This pivot joins a swivelling caster to a small cart. It is fixed in a plastic plug above, and the caster's body turns on it.

Datum: the floor of the cup in the body, on the pivot's axis.

- The cup's floor is 2.2 mm wide and opens at 45 degrees for 1 mm. The pivot stands in it.
- The body's bore is 7.2 mm wide, from 9.2 to 23.7 mm up. The body's top face, at 23.7 mm, must turn free.
- A springy latch reaches to 2.9 mm from the axis, between 3.5 and 5.5 mm up. It must hold the caster when the cart is lifted.
- The plug has a 6.9 mm blind hole, 24.7 mm deep, in a flat face 11.9 mm wide.
- Load: 48 N, acting 11 mm off the axis.
- Damp rooms; part of it shows.
- 800,000 a year.

The load bends the pivot by 48 x 11 = 530 N mm. At 7 mm diameter that is 530 / 33.7 mm³ = 16 MPa, so plain cold-heading steel (C10C) is ample. Heading points both ends and upsets the collar, which suits 800,000 a year. Zinc plating protects it.

The lower end is a 90 degree point with a 2 mm flat. It stands in the cup, so friction acts close to the axis and the caster turns easily. The flat presses on the cup with 48 / 3.1 mm² = 15 MPa.

A rolled groove, 5.6 mm in diameter and 2.5 mm wide, starts 3 mm above the tip and takes the latch. It lies near the end, where bending is small.

The collar, 11.5 x 1.5 mm, starts at 24.2 mm, so it clears the body by 0.5 mm and bears on the plug. Above it, 20 mm of knurled shank is pressed into the hole.

The part in FreeCAD (millimetres):

```python
"""Stem. The collar's underside is at z = 0. The upper end is knurled; the lower is pointed, and grooved for the body's latch."""

import FreeCAD as App
import Part
from FreeCAD import Vector

EDGE_R = 0.5
END_PLAY = 0.5
LEAD = 0.6  # lead-in chamfers
HOOD_DROP = 5.5
BOSS_TOP = 20
COLLAR_D, COLLAR_H = 11.5, 1.5
SHELF_T = 1.8
STEM_D, STEM_UP, POINT_D = 7, 20, 2  # POINT_D: the flat of its 90 degree point
STEM_GROOVE_D, STEM_GROOVE_W, STEM_TIP = 5.6, 2.5, 3
CUP_FLOOR = SHELF_T - HOOD_DROP
STEM_DOWN = BOSS_TOP + END_PLAY - CUP_FLOOR  # the stem stands on its point, and its collar is clear of the boss


def circles_at(shape, z):
    """The circular edges of the shape at height z."""
    return [e for e in shape.Edges if isinstance(e.Curve, Part.Circle) and abs(e.Curve.Center.z - z) < 1e-5]


collar = Part.makeCylinder(COLLAR_D / 2, COLLAR_H)
collar = collar.makeFillet(EDGE_R, circles_at(collar, 0) + circles_at(collar, COLLAR_H))

groove_base = Vector(0, 0, STEM_TIP - STEM_DOWN)
groove = Part.makeCylinder(STEM_D, STEM_GROOVE_W, groove_base).cut(
    Part.makeCylinder(STEM_GROOVE_D / 2, STEM_GROOVE_W, groove_base)
)

stem = Part.makeCylinder(STEM_D / 2, STEM_DOWN + COLLAR_H + STEM_UP, Vector(0, 0, -STEM_DOWN))
stem = stem.makeChamfer(LEAD, circles_at(stem, COLLAR_H + STEM_UP))
stem = stem.makeChamfer((STEM_D - POINT_D) / 2, circles_at(stem, -STEM_DOWN))
stem = stem.fuse(collar).cut(groove).removeSplitter()

result = stem
Part.show(result)
```
